When a child forces a toy dog's leg, this ring must let the leg slip at about 0.2 N·m, before the servo's gears suffer at 0.3 N·m, and then seat it again at one angle. It rests on the end of an acetal hub, the datum, which has three teeth 0.8 mm high at 5.4 mm radius, with 35° flanks and 0.8 mm tips, at 90°, 220° and 320°. Two keys of the leg, 1.6 mm thick, rise 4.0 mm above the datum on opposite sides, at 0° and 180°; they start 9.6 and 10.8 mm from the axis, in that order, and end at 14.2 mm. A 7 mm stem passes through the middle to a cap whose underside is 11.5 mm up. A spring of 12 mm outside and 9.8 mm inside diameter, 9.5 mm long when fitted, pushes from the cap with 26 N, and with 29 N when 0.8 mm shorter. The leg's sleeve round the hub, 13.9 mm inside and 17.6 mm outside at its end, stops 0.15 mm below the datum. If the leg is pulled outward, this sleeve lifts the ring, and the cap must stop both. Four go in each dog, 120,000 a year.

The ring has to turn with the leg yet slide along the axis. I mould it in PA6, as it rubs on acetal and two unlike plastics wear each other less.

A 2 mm disc leaves the spring its 9.5 mm. Its underside has three pockets that match the teeth. On the tips the spring gives about 29 N, so 29 N × 5.4 mm × tan(35° + 11°) is 0.16 N·m; friction at keys and spring seat adds the rest of the 0.2.

Two ears reach 13 mm out and are notched for the keys. This far from the axis, the key forces and their friction stay low. The notches start at different radii, so the ring can't go in half a turn out.

A tube, 9.5 mm across at its end, centres the spring and slides on the stem. It stops 1.3 mm below the cap: enough to clear the 0.8 mm teeth, and a firm stop when the leg is pulled.

CAD program (CadQuery, mm):

```python
"""Clutch ring."""

import math
import cadquery as cq

DRAFT = 0.6
SLOPE = math.tan(math.radians(DRAFT))
CLUTCH_D, CLUTCH_T, CLUTCH_EARS, GUIDE_D, CLUTCH_LIFT = 16.4, 2, (26, 6.4), 9.5, 1.3
KEYS, KEY_T, KEY_END = ((1, 9.6), (-1, 10.8)), 1.6, 14.2  # each key's side and inner radius: they differ, so that the ring goes in one way only
TOOTH_H, TOOTH_R, TOOTH_L, TOOTH_TIP, TOOTH_RAMP = 0.8, 5.4, 2.4, 0.8, 35
TEETH_AT = (90, 220, 320)  # uneven, so that the leg seats again at one place only
SPRING_FITTED = 9.5
CAP_STEM = 7


def boss(d, length, place=(0, 0, 0), way=(0, 0, 1)):
    """A round boss or well, d across at its tip, that grows by the draft."""
    cone = cq.Solid.makeCone(d / 2, d / 2 + length * SLOPE, length, cq.Vector(*place), cq.Vector(*way))
    return cq.Workplane(obj=cone)


def clutch_teeth(play=0):
    """The three ramped teeth, which stand on z = 0."""
    foot = TOOTH_TIP / 2 + (TOOTH_H + 0.2) / math.tan(math.radians(TOOTH_RAMP))
    tooth = (
        cq.Workplane("YZ", origin=(TOOTH_R, 0, 0))
        .polyline([(-foot, -0.2), (foot, -0.2), (TOOTH_TIP / 2, TOOTH_H), (-TOOTH_TIP / 2, TOOTH_H)])
        .close()
        .extrude(TOOTH_L / 2 + play, both=True)
    )
    return [tooth.rotate((0, 0, 0), (0, 0, 1), angle) for angle in TEETH_AT]


guide = CLUTCH_T + SPRING_FITTED - CLUTCH_LIFT
ears = cq.Workplane("XY").rect(*CLUTCH_EARS).extrude(CLUTCH_T).edges("|Z").fillet(1)
keyways = (
    cq.Workplane("XY")
    .pushPoints([(side * (radius - 0.2 + KEY_END / 2), 0) for side, radius in KEYS])
    .rect(KEY_END, KEY_T + 0.2)
    .extrude(CLUTCH_T)
)
ring = (
    cq.Workplane("XY")
    .circle(CLUTCH_D / 2)
    .extrude(CLUTCH_T)
    .union(ears)
    .cut(keyways)
    .union(boss(GUIDE_D, guide - CLUTCH_T, (0, 0, guide), (0, 0, -1)))  # it guides the spring, and meets the cap when the leg is pulled
    .cut(boss(CAP_STEM + 0.25, guide))
)
for tooth in clutch_teeth(0.2):
    ring = ring.cut(tooth)

result = ring
```
